Body of a single-use imaging dish, 500,000 a year. Heights are from the bench.

- Holds 3 mL of medium, with 4 mm or more of wall above it.
- Carries a glass disc, 34 mm across and 0.17 mm thick, bonded from below: lower face at 0.03 mm, soft bond line 0.1 mm, lap at least 1.5 mm. Clear view 27 mm or more.
- The glass shrinks less: allow 0.045 mm of radial closing in the cold.
- Fits holders for bodies 35 to 38 mm across, 3 mm deep.
- A loose lid, 37.7 mm inside at the rim, rests on the rim by three lugs reaching in to 15.9 mm radius. It needs about 1 mm of play each way.
- An electrode reaches the glass's centre at 35° or less.
- Takes an 8 N pinch anywhere on the wall.
- Clear; -20 to 45 °C, 25 kGy gamma, ethanol wipe.

An 8 N pinch sets the wall. As a free ring 9 mm high and 1.25 mm thick it sees about 19 MPa, half of what polystyrene bears; 0.8 mm would be overstressed. Clear medical polystyrene also takes the gamma dose, and injection moulding suits the volume.

The rim is 9 mm up and 35.5 mm across. That leaves 5 mm of wall above 3 mL and lets an electrode in at 28°.

The floor is open, 30.5 mm across, inside a ledge 0.9 mm thick. Under the ledge a flat seat 34.3 mm wide gives the glass a 1.75 mm lap and room to spare when the plastic shrinks. The seat's side leans 15° to lead the disc in.

Walls have 1° of draft and the window 3°, so a plain two-part tool releases it. Six low ribs inside the wall's foot stop short of the window.

The part in FreeCAD (millimetres):

```python
"""Base. Stands on z = 0, a rib on +x."""

import math
import FreeCAD as App
import Part
from FreeCAD import Vector

BASE_D = 35.5  # at the rim; goes into holders and heaters for the 35 mm dish
BASE_H = 9
BASE_WALL = 1.25
BASE_DRAFT = 1
BASE_DEPTH = 7.8  # rim to the narrow ledge at the wall's foot
RIM_R = 0.2
FOOT_R = 0.15
CORNER_R = 0.2  # between wall and ledge, and at the ribs' roots
WINDOW_D = 30.5  # the floor is plain glass out to the wall's foot; the bond laps it by ten glass thicknesses
WINDOW_DRAFT = 3
RIBS = 6
RIB_W = 1
RIB_OUT = 0.6  # from the wall's inner face
RIB_H = 3.2  # of its inner face; the top slopes up to the wall
RIB_DRAFT = 1
RIB_R = 0.25
GLASS_T = 0.17  # No. 1.5 cover glass (ISO 8255), for which objectives are corrected
GLASS_D = 34  # its edge lies under the wall
RECESS = 0.03  # of the glass above the foot: the dish stands on plastic
BOND = 0.1  # adhesive between the glass and its flat seat; the gluing nest sets it
SEAT_PLAY = 0.15  # round the glass: takes surplus adhesive, and shrinkage in the cold
SEAT_DRAFT = 15  # also leads the glass in
SEAT_R = 0.1
LEDGE_Z = BASE_H - BASE_DEPTH
SEAT_Z = RECESS + GLASS_T + BOND


def lean(height, angle):
    """How far a drafted face moves sideways over a height."""
    return height * math.tan(math.radians(angle))


def rounded(corners):
    """A closed wire through corners, each a point and its radius."""
    points = [point for point, radius in corners]
    arcs = []
    for i, (point, radius) in enumerate(corners):
        back = (points[i - 1] - point).normalize()
        ahead = (points[(i + 1) % len(points)] - point).normalize()
        half = back.getAngle(ahead) / 2
        inward = (back + ahead).normalize()
        reach = radius / math.tan(half)
        middle = point + inward * (radius / math.sin(half) - radius)
        arcs.append((point + back * reach, middle, point + ahead * reach))
    edges = []
    for i, (start, middle, end) in enumerate(arcs):
        if corners[i][1] > 0:
            edges.append(Part.Arc(start, middle, end).toShape())
        edges.append(Part.LineSegment(end, arcs[(i + 1) % len(arcs)][0]).toShape())
    return Part.Wire(edges)


def rib_outline(z, inset):
    """The outline of the rib on +x at a height, drawn in by its draft."""
    x, y = RIB_OUT - inset, RIB_W / 2 - inset
    signs = [(-1, -1), (1, -1), (1, 1), (-1, 1)]
    return rounded([(Vector(corner[0] + i * x, j * y, z), RIB_R - inset) for i, j in signs])


rim_out, rim_in = (BASE_D / 2, BASE_H), (BASE_D / 2 - BASE_WALL, BASE_H)
foot = (rim_out[0] - lean(BASE_H, BASE_DRAFT), 0)
corner = (rim_in[0] - lean(BASE_DEPTH, BASE_DRAFT), LEDGE_Z)
window = [(WINDOW_D / 2 + lean(LEDGE_Z - SEAT_Z, WINDOW_DRAFT), LEDGE_Z), (WINDOW_D / 2, SEAT_Z)]
seat = (GLASS_D / 2 + SEAT_PLAY, SEAT_Z)
mouth = (seat[0] + lean(SEAT_Z, SEAT_DRAFT), 0)
origin, z_axis = Vector(0, 0, 0), Vector(0, 0, 1)

# Ribs, their tops sloping at 45 degrees
rib_top = RIB_H + 2 * RIB_OUT
rib = Part.makeLoft([rib_outline(LEDGE_Z, 0), rib_outline(LEDGE_Z + rib_top, lean(rib_top, RIB_DRAFT))], True, True)
slope = Part.makeCone(corner[0] - RIB_OUT, corner[0] + RIB_OUT, 2 * RIB_OUT, Vector(0, 0, LEDGE_Z + RIB_H))
rib = rib.cut(slope.rotated(origin, z_axis, 180))  # keeps the cone's seam off the rib
ribs = [rib.rotated(origin, z_axis, i * 360 / RIBS) for i in range(RIBS)]

# Wall, with the ledge and the flat seat for the glass at its foot
section = [
    (window[0], 0),
    (window[1], 0),
    (seat, SEAT_R),
    (mouth, SEAT_R),
    (foot, FOOT_R),
    (rim_out, RIM_R),
    (rim_in, RIM_R),
    (corner, CORNER_R),
]
profile = rounded([(Vector(x, 0, z), radius) for (x, z), radius in section])
wall = Part.Face(profile).revolve(origin, z_axis, 360)
base = wall.multiFuse(ribs).removeSplitter()

# The ribs' edges on the wall; the fillet runs on along the ledge
roots = [
    e
    for e in base.Edges
    if corner[0] < math.hypot(e.CenterOfMass.x, e.CenterOfMass.y) < rim_in[0]
    and e.CenterOfMass.z < LEDGE_Z + rib_top
]
result = base.makeFillet(CORNER_R, roots)
Part.show(result)
```
